This bracket hangs a tape feed's stepper motor under a deck. Sizes are from the motor's shaft and mounting face, in millimetres.
- NEMA 23 motor: pilot 38.1, four M4 screws on a 47.14 square, put in from the motor's side. The shaft is level and points to the rear.
- The deck's underside is 34 above the shaft. Two M4 screws come down through slots in it, 17 to either side and 4 behind the face, and the motor slides 8 along them to tension its belt.
- The belt's near edge runs 11.5 behind the face. It pulls to the left, 34° upward, with 150 N at peak torque.
- The pulley's set screw lies 6.5 behind the face and is reached by a key from the right.
- A sheet guard is screwed to the right side by two M3 screws, 12 above and below the shaft, 4 behind the face.
- A floor lies 32.5 below the shaft.
- 120 a year.

Motor, deck and guard all meet at one small plate, so it is milled from 6061-T6 bar and anodised. It measures 64 × 64 × 8. Eight is thick enough for M4 threads in the top edge, with 2 of wall on either side, and stays 3.5 clear of the belt. The lower edge ends 2.5 above the floor.

The 38.2 bore centres the motor's pilot, and the pulley's hub reaches into it. This puts the hub's set screw inside the plate's thickness. A groove 5 wide and 3 deep in the rear face, from the bore to the right edge, lets the key in.

The belt's level pull is 150 × cos 34° = 124 N, 34 below the deck. If the plate hung on its two top screws alone, 34 apart, each would see 124 × 34 / 34 = 124 N, which is little for M4. The motor's four holes are tapped through, so no nuts are needed near the belt.

CAD program (OpenSCAD, mm):

```openscad
// Motor plate.

$fn = 96;

DECK_T = 10;
DECK_Z = 110;
UNDER_DECK = DECK_Z - DECK_T;
MOTOR_AT = [-598, 66];
MOTOR_PLATE = [64, 8];
MOTOR_PLATE_HOLES = 34;
PULLEY_GUARD_HOLES = 24;
KEY_WAY = [5, 3];  // in the motor plate, for the key of the pulley's set screw
NEMA_PILOT = 38.1;
NEMA_HOLES = 47.14;

w = MOTOR_PLATE[0];
t = MOTOR_PLATE[1];
top = UNDER_DECK - MOTOR_AT[1];
eps = 0.01;

function about(size) = [-size / 2, size / 2];

// Plain hole along +z from the face at z = 0; a tapped hole is drawn at its thread's diameter.
module drill(d, depth) {
    translate([0, 0, -eps])
        cylinder(d = d, h = depth + eps);
}

difference() {
    translate([-w / 2, top - w, -t])
        cube([w, w, t]);

    // motor pilot and screws
    translate([0, 0, -t]) {
        drill(NEMA_PILOT + 0.1, t + eps);
        for (x = about(NEMA_HOLES), y = about(NEMA_HOLES))
            translate([x, y, 0])
                drill(4, t + eps);
    }

    // key way
    translate([0, -KEY_WAY[0] / 2, -t - eps])
        cube([w / 2 + eps, KEY_WAY[0], KEY_WAY[1] + eps]);

    // screws into the top edge
    for (x = about(MOTOR_PLATE_HOLES))
        translate([x, top, -t / 2])
            rotate([90, 0, 0])
                drill(4, 10);

    // pulley guard screws
    for (y = about(PULLEY_GUARD_HOLES))
        translate([w / 2, y, -t / 2])
            rotate([0, -90, 0])
                drill(3, 8);
}
```
